In a toy's gearbox the motor stands at right angles to the other shafts, and one gear must take its drive round the corner at 3 to 1, then pass it on. The gear turns loose at 3,000 rpm on a fixed 2 mm steel shaft, greased, between two bosses 7.97 mm apart. Measured from the first boss, the motor's axis crosses the shaft's at 7.4 mm. Its pinion has 8 teeth, module 0.5, profile shift 0.45 and tip radius 2.62 mm, and lies 4.3 to 8.8 mm from the shaft's axis; the bare 2 mm motor shaft ends 2.4 mm from it. The next gear, 10.5 mm away, has 32 teeth of the same module, profile shift -0.3 and tip radius 8.35 mm, between 0.55 and 2.55 mm, to be driven by 10 teeth, and beside them a pinion of tip radius 3.1 mm up to 5.75 mm. The torque never exceeds 3 mN m. Yearly need: 200,000.

With 3 mN m, the spur teeth carry only 1.2 N, so space and moulding set the sizes. Acetal runs well on greased steel and moulds fine teeth, so both toothings and the hub are one piece.

A disc 1.1 mm thick carries 24 face teeth between radii 5.9 and 7 mm. Their flanks follow the rack on which the pinion rolls at each radius. With the gear against the first boss, they engage 0.81 mm deep, with 0.18 mm left at the root. The rim ends at 7.1 mm, because the next gear's pinion passes at 10.5 - 3.1 = 7.4 mm. The hub is only about 4 mm across, to clear the end of the motor's shaft.

Tooth forces push the gear away from the motor, so its spur end is the thrust face. The length of 7.8 mm holds the play between the bosses to 0.17 mm. A quarter of the other end is sunk 0.5 mm for the gate, so its stub can't rub on the boss.

The part in CadQuery (millimetres):

```python
"""Crown gear. 24 face teeth for the motor's pinion, and the 10 teeth of the first spur stage.

z = 0 is the spur end, drawn 0.05 mm off the first boss, so the motor's axis lies at z = 7.35.
"""

import math
import cadquery as cq

DRAFT = 1
SHAFT_D = 2
MODULE = 0.5
PINION_Z = 8
CROWN_Z = 24
SMALL_Z = 10
SHIFT = 0.3
PINION_SHIFT = 0.45
PINION_TIP = 2.62
PRESSURE_ANGLE = 20
THINNED = 0.05
CROWN_L = 7.8
SECOND_X = -7.35
RUN = 0.06
GATE_SINK = 0.5  # the gate lies in a notch of the hub's end, away from the thrust face, so that the vestige stays below that end
CROWN_TIP, CROWN_ROOT, CROWN_R = 1.76, 2.75, (5.9, 6.45, 7)  # from the motor's axis; across the teeth


def lean(degrees):
    return math.tan(math.radians(degrees))


def flipped(points):
    return tuple((-p[0], *p[1:]) for p in points)


def base_radius(count):
    return MODULE * count / 2 * math.cos(math.radians(PRESSURE_ANGLE))


def half_tooth(count, shift, r):
    """Half the angle that an involute tooth takes at radius r, in radians."""
    angle, involute = math.radians(PRESSURE_ANGLE), lambda a: math.tan(a) - a
    return (math.pi / 2 + 2 * shift * math.tan(angle) - THINNED / MODULE) / count + involute(angle) - involute(math.acos(min(base_radius(count) / r, 1)))


def teeth(count, shift, tip, root):
    """An involute wheel with a tooth on the x axis."""
    low = base_radius(count)
    middle = (low + tip) / 2

    def at(r, s, k):
        angle = 2 * math.pi * k / count + s * half_tooth(count, shift, r)
        return r * math.cos(angle), r * math.sin(angle)

    wheel = cq.Workplane("XY").moveTo(*at(root, 1, -1))
    for k in range(count):
        wheel = (
            wheel.lineTo(*at(root, -1, k))
            .lineTo(*at(low, -1, k))
            .threePointArc(at(middle, -1, k), at(tip, -1, k))
            .lineTo(*at(tip, 1, k))
            .threePointArc(at(middle, 1, k), at(low, 1, k))
            .lineTo(*at(root, 1, k))
        )
    return wheel.close()


def crown_flanks(radius):
    """A face tooth's section at that radius: the rack on which the pinion rolls there, relieved at its root."""
    rolling = radius * PINION_Z / CROWN_Z
    slope = math.tan(math.acos(base_radius(PINION_Z) / rolling))
    half = rolling * (math.pi / PINION_Z - half_tooth(PINION_Z, PINION_SHIFT, rolling)) - THINNED / 2
    levels = ((CROWN_ROOT + 0.1, PINION_TIP - 0.1), (PINION_TIP - 0.1, PINION_TIP - 0.1), (CROWN_TIP, CROWN_TIP))
    flank = [(half + (depth - rolling) * slope + (level - depth) * lean(6), -SECOND_X - level) for level, depth in levels]
    return (*flank, *flipped(flank[::-1]))


back, face, rim = -SECOND_X - CROWN_ROOT - 1.1, -SECOND_X - CROWN_ROOT, CROWN_R[-1] + 0.1

body = (
    cq.Workplane("XZ")
    .polyline([(0, back), (rim, back), (rim, face), (2.1, face), (2, CROWN_L), (0, CROWN_L)])
    .close()
    .revolve(360, (0, 0), (0, 1))
)
small_teeth = teeth(SMALL_Z, SHIFT, 3.1, 2.05).extrude(back)

sections = [cq.Workplane("YZ", origin=(r, 0, 0)).polyline(crown_flanks(r)).close().val() for r in CROWN_R]
crown_tooth = cq.Solid.makeLoft(sections, True)
crown_teeth = cq.Workplane("XY").polarArray(0, 0, 360, CROWN_Z).eachpoint(lambda loc: crown_tooth.moved(loc))

bore = cq.Workplane("XY").circle((SHAFT_D + RUN) / 2).extrude(CROWN_L)

# A quarter of the hub's end, sunk for the gate.
gate_notch = (
    cq.Workplane("XY", origin=(0, 0, CROWN_L - GATE_SINK))
    .polyline([(0, 0), (3, -3), (3, 3)])
    .close()
    .extrude(GATE_SINK + 1, taper=-DRAFT)
)

result = body.union(small_teeth).union(crown_teeth).cut(bore).cut(gate_notch)
```
